Design the roof that closes a hollow, lit model house from above, in a ceramic look, for a moulder without a kiln who makes 20,000 a year. Taking the centre of the walls' top edge as datum, the walls measure 112 × 126 mm outside and 105 × 119 mm inside, the heads of the top windows come to 10.5 mm below the edge, and a spire overhangs each front corner 4 mm above it. A hollow chimney stands 16 mm forward of the centre on a level 2.5 mm below the edge; its back is cut to lean on a 46° tiled slope that starts 8 mm forward of the centre, and its hollow must not be sealed.

The roof has to locate itself in the walls, stay under the spires and carry the chimney. It is moulded in melamine between two halves that part under the rim, so everything above must release upward and everything below downward.

A 104 × 118 mm plug enters the walls with 0.5 mm of play a side and an 8° lead-in. It reaches 6 mm down, clear of the window heads. The rim rises 3.5 mm above the walls, which leaves 0.5 mm under the spires.

Inside the rim lies a 3.5 mm deck with a hip of 47 × 91 mm, about 24 mm high. The hip is cored from below, so its slopes are 3.5 mm thick as well. Tiles stand 0.7 mm proud with flanks that clear a vertical draw, and the half-round hip tiles are sunk to their widest line for the same reason. The chimney's vent widens from 8 to 8.4 mm upward, the way its pin leaves.

The part in CadQuery (millimetres):

```python
"""Roof. Its origin is the middle of the deck's top face."""

import math
import cadquery as cq

LENGTH, WIDTH, EAVES = 112, 126, 138.5
WALL = 3.5
BRICK = 8
JOINT = 0.3
RELIEF = 0.6
DECK_Z = 136
DECK = 3.5
RIM_TOP = 142
RIM = 7
ROOF_PLAY, ROOF_LEAD = 0.5, 8  # of its plug in the shell: a side, and degrees of lead-in
HIP_X, HIP_W, HIP_L, HIP_H = -15.5, 47, 91, 24.5
RIDGE = HIP_L - HIP_W
TILE, TILE_ROWS, TILE_OUT = 8.5, 6, 0.7
ROLL, ROLL_SWELL, ROLL_TILES = 2.5, 0.6, 3  # half-round tiles on the hips and the ridge
CHIMNEY_X = 16


def block(u, width, low, high, proud, draft):
    """A block of relief centred on u, from low to high, that stands proud of z = 0 with drafted flanks."""
    lean, height = proud * math.tan(math.radians(draft)), high - low
    return (
        cq.Workplane("XZ", origin=(u - width / 2, high, 0))
        .wedge(width, proud, height, lean, lean, width - lean, height - lean, centered=False, combine=False)
        .val()
    )


def course(start, end, low, high, row, pitch=BRICK, proud=RELIEF, draft=30):
    """One course of bricks or tiles; odd rows break joint."""
    joints = [u for i in range(-9, 9) if start + 2.5 < (u := (i + row % 2 / 2) * pitch) < end - 2.5]
    ends = [start, *joints, end]
    return [
        block((a + b) / 2, b - a - JOINT, low + JOINT / 2, high - JOINT / 2, proud, draft)
        for a, b in zip(ends, ends[1:])
        if b - a > 2.5
    ]


def hip(inset=0):
    """The hipped roof on z = 0, its slopes moved in by inset."""
    side = (
        cq.Workplane("YZ", origin=(-HIP_W, 0, 0))
        .polyline([(-HIP_L / 2, 0), (HIP_L / 2, 0), (RIDGE / 2, HIP_H), (-RIDGE / 2, HIP_H)])
        .close()
        .extrude(2 * HIP_W)
    )
    return (
        cq.Workplane("XZ", origin=(0, HIP_L / 2, 0))
        .polyline([(-HIP_W / 2, 0), (HIP_W / 2, 0), (0, HIP_H)])
        .close()
        .extrude(HIP_L)
        .intersect(side)
        .translate((HIP_X, 0, -inset * math.hypot(HIP_H, HIP_W / 2) / (HIP_W / 2)))
    )


def hip_rolls():
    """Half-round tiles up each hip and a roll along the ridge, sunk to their widest line so that they leave the mould."""
    length, sunk = math.hypot(HIP_W / 2, HIP_W / 2, HIP_H), 1.1 * ROLL
    profile = cq.Workplane("XZ").moveTo(0, 0).lineTo(ROLL - 0.2, 0)
    for k in range(ROLL_TILES):
        low, high = length * k / ROLL_TILES, length * (k + 1) / ROLL_TILES
        profile = profile.threePointArc((ROLL + ROLL_SWELL, (low + high) / 2), (ROLL - 0.2, high))
    tiles = profile.lineTo(0, length).close().revolve(360, (0, 0, 0), (0, 1, 0)).val()

    ridge = cq.Plane((0, 0, HIP_H - sunk), (0, 0, -1), (0, -1, 0))
    rolls = cq.Workplane(ridge).cylinder(RIDGE, ROLL - 0.1)
    for v in (-1, 1):
        head = (0, v * RIDGE / 2, HIP_H - sunk)
        rolls = rolls.union(cq.Workplane("XY", origin=head).sphere(ROLL))
        hips = [cq.Plane(head, normal=(u * HIP_W / 2, v * HIP_W / 2, -HIP_H)) for u in (-1, 1)]
        rolls = rolls.union(cq.Workplane().newObject([tiles.moved(cq.Location(plane)) for plane in hips]))
    above = cq.Workplane().box(2 * HIP_L, 2 * HIP_L, HIP_L, centered=(True, True, False))
    return rolls.intersect(above).translate((HIP_X, 0, 0))


seat, top, run, inset = EAVES - DECK_Z, RIM_TOP - DECK_Z, HIP_W / 2, WALL + ROOF_PLAY
slope, pitch = math.hypot(run, HIP_H), math.degrees(math.atan2(HIP_H, run))

roof = (
    cq.Workplane("XY", origin=(0, 0, seat))
    .rect(LENGTH - 2 * ROOF_PLAY, WIDTH - 2 * ROOF_PLAY)
    .extrude(top - seat, taper=2)
)
plug = (  # plug that drops into the shell
    cq.Workplane(cq.Plane((0, 0, seat), (1, 0, 0), (0, 0, -1)))
    .placeSketch(cq.Sketch().rect(LENGTH - 2 * inset, WIDTH - 2 * inset).vertices().fillet(2))
    .extrude(seat + DECK, taper=ROOF_LEAD)
)
pocket = block(0, LENGTH - 2 * RIM, RIM - WIDTH / 2, WIDTH / 2 - RIM, top, 15)
roof = (
    roof.union(plug)
    .cut(pocket.moved(cq.Location((0, 0, top), (180, 0, 0))))
    .edges(">Z")
    .fillet(1.5)
)

roof = roof.union(hip().edges("not <Z").fillet(ROLL + 1)).union(hip_rolls())

tiles = []
for turn, reach, eave in ((0, HIP_L / 2, HIP_W), (90, run, HIP_L), (180, HIP_L / 2, HIP_W), (270, run, HIP_L)):
    face = cq.Location((HIP_X, 0, 0), (0, 0, turn)) * cq.Location((0, -reach, 0), (pitch, 0, 0))
    for row in range(TILE_ROWS):
        low, high = (0.2 + (slope - 4) * k / TILE_ROWS for k in (row, row + 1))
        half = eave / 2 - run * high / slope - 1
        tiles += [tile.moved(face) for tile in course(-half, half, low, high, row, TILE, TILE_OUT, pitch + 2)]
roof = roof.union(cq.Workplane().newObject(tiles))

# snow
outline = [(-46, 29), (-43.5, 18), (-43, 3), (-37, 0), (-30, 10), (-29, 26), (-37, 32)]
patch = cq.Wire.assembleEdges([cq.Edge.makeSpline([cq.Vector(x, y, 0) for x, y in outline], periodic=True)])
sections = [patch]
for z, size, x in ((3.5, 0.85, 0.7), (6, 0.62, 1.7), (7, 0.3, 3)):
    sections.append(
        patch.translate(cq.Vector(36, -19, 0)).scale(size).translate(cq.Vector(x - 36, 19, z))
    )
roof = roof.union(cq.Workplane(obj=cq.Solid.makeLoft(sections)))

roof = roof.cut(hip(DECK))
# chimney vent, wider at the top, where its pin leaves
roof = roof.cut(cq.Workplane(obj=cq.Solid.makeCone(4, 4.2, DECK, cq.Vector(CHIMNEY_X, 0, -DECK))))

result = roof
```
